- Bearing on which two aluminium levers of a hand clamp turn, 33° each.
- Datum: the thrust plane behind the rear lever, z = 0, z forwards.
- The levers' hubs are bored 11 mm, with each end of each bore chamfered at 45° to 11.8 mm, and are 19.65 mm long together. They run between this plane and the frame's face at z 20.1.
- The frame carries a cast stud, 8.5 mm thick at z 20.1, tapering 1° a side to its end at z 8.1, with a 0.5 mm fillet at its root.
- An M4 × 10 pan-head screw, head 8 mm across and 3.1 high, enters the stud from behind. It must be fully tight while the levers stay free.
- Each lever can push sideways with about 190 N.
- Greased; occasional splashes of dilute acid.
- 30,000 a year.

The screw must clamp something other than the levers. The bush therefore has a 2 mm web that seats on the stud's end, and its 15 mm flange stays at the thrust plane, leaving the hubs 0.45 mm of end play.

The outside is a straight 10.93 mm journal, 0.07 mm under the bores. The socket is 8.6 mm at its mouth and follows the stud's 1° taper with about 0.06 mm of room all round. The bush ends 0.6 mm short of the frame, clear of the stud's root fillet. Behind the web, a well takes the screw's head below the flange.

C10C steel runs well against aluminium with grease, and nickel plating protects it. Both hollows taper, so the part can be cold-headed from a slug and the web pierced to 4.5 mm, with no turning. Small chamfers lead it into the bores.

The part in build123d (millimetres):

```python
"""Pivot bush."""

from math import radians, tan
from build123d import *

PLAY = 0.15
STUD_L = 12
STUD_DRAFT = 1
THRUST_D = 15
THRUST_H = 3.1
JOURNAL_D = 10.93
SOCKET_D, BUSH_GAP, BUSH_WEB, BUSH_HOLE, FLANGE_T, BUSH_EDGE = 8.6, 0.6, 2, 4.5, 1.5, 0.3
BLADE_T = 3.5
CUP_H = 12.6
CUP_BOSS_H = 1.4
ROOF_T = 2.3
ROOF_TOP, HUB_END = BLADE_T + ROOF_T, -CUP_H - CUP_BOSS_H
LEVER_Z = -THRUST_H - PLAY - ROOF_TOP
STUD_END, FLANGE_Z = -THRUST_H - STUD_L, LEVER_Z + HUB_END - PLAY
BUSH_L, SOCKET_Z = -THRUST_H - BUSH_GAP - FLANGE_Z, STUD_END - FLANGE_Z  # from the flange's thrust face


def bush_section(hole):
    """Half of the bush as (r, z), with z = 0 on the flange's thrust face: a socket for the stud, a web, and a well for the screw's head."""
    r, flange, socket, edge = JOURNAL_D / 2, THRUST_D / 2, SOCKET_D / 2, BUSH_EDGE
    web, taper = SOCKET_Z - BUSH_WEB, tan(radians(STUD_DRAFT))
    return [(hole / 2, web), (socket - (web + FLANGE_T) * taper, web), (socket, -FLANGE_T),
            (flange - edge, -FLANGE_T), (flange, edge - FLANGE_T), (flange, -edge), (flange - edge, 0), (r + edge, 0), (r, edge),
            (r, BUSH_L - 2 * edge), (r - edge, BUSH_L), (socket, BUSH_L), (socket - (BUSH_L - SOCKET_Z) * taper, SOCKET_Z), (hole / 2, SOCKET_Z)]


with BuildPart() as bush:
    with BuildSketch(Plane.XZ):
        Polygon(*bush_section(BUSH_HOLE), align=None)
    revolve(axis=Axis.Z)

result = bush.part
```
